When a robot is lifted, its sprung wheels drop. Something has to end that drop gently, 10 mm below the normal position, on each of four upright guide rods.

Heights are from the floor plate that the rod stands on. The rod is 12 mm across. A ball bush slides on it, 21 mm outside, and its lower end is normally at 70.2 mm. A rubber ring, 18 mm outside, 11 inside and 6 high, lies between the bush and your part, and must be held at the right height.

Hanging free, each rod's share of wheel and spring is about 50 N; a knock can be several times that. The base is dusty and sometimes damp. Quantity: 600 a year.

The height follows from the travel: 70.2 less 10 mm of drop and 6 mm of rubber leaves 54.2 mm. A plain sleeve round the rod holds the rubber there and passes the load straight into the floor plate.

It is 16 mm outside, with a foot of 18 mm over the lowest 8 mm. The bore is 12.1 mm, so it slips over the 12 mm rod with room for a film of retaining compound, which stops it from rattling. The section is 86 mm², so even a 500 N knock makes only 6 MPa.

That leaves cost to choose the material. Free-cutting steel turns quickly, and zinc plating keeps the damp off. Apart from the foot's lower rim, the edges are broken by 0.5 mm, so that the top doesn't cut the rubber and the bore starts easily on the rod.

The model, in OpenSCAD:

```openscad
// Rod seat.

$fn = 96;

FLOOR_Z = 25;
FLOOR_T = 8;
FLOOR_TOP = FLOOR_Z + FLOOR_T;
WHEEL_D = 165;
AXLE_Z = WHEEL_D / 2;
TRAVEL = 10;
ROD_D = 12;
BUSH_L = 57;
BUSH_SEAT = 43.4;
BEAM_LOW = 27.5;
BUSH_Z = AXLE_Z + BEAM_LOW - (BUSH_L - BUSH_SEAT) / 2;
BUFFER_H = 6;
SEAT_D = 16;
SEAT_FOOT_D = 18;
SEAT_FOOT_H = 8;
SEAT_H = BUSH_Z - TRAVEL - BUFFER_H - FLOOR_TOP;

EDGE = 0.5;

SEAT_BORE = ROD_D + 0.1;

// A bored piece with broken edges, except the outer one at z = 0.
module rod_seat() {
    rotate_extrude()
        polygon([
            [SEAT_BORE / 2 + EDGE, 0],
            [SEAT_FOOT_D / 2, 0],
            [SEAT_FOOT_D / 2, SEAT_FOOT_H - EDGE],
            [SEAT_FOOT_D / 2 - EDGE, SEAT_FOOT_H],
            [SEAT_D / 2, SEAT_FOOT_H],
            [SEAT_D / 2, SEAT_H - EDGE],
            [SEAT_D / 2 - EDGE, SEAT_H],
            [SEAT_BORE / 2 + EDGE, SEAT_H],
            [SEAT_BORE / 2, SEAT_H - EDGE],
            [SEAT_BORE / 2, EDGE]
        ]);
}

rod_seat();
```
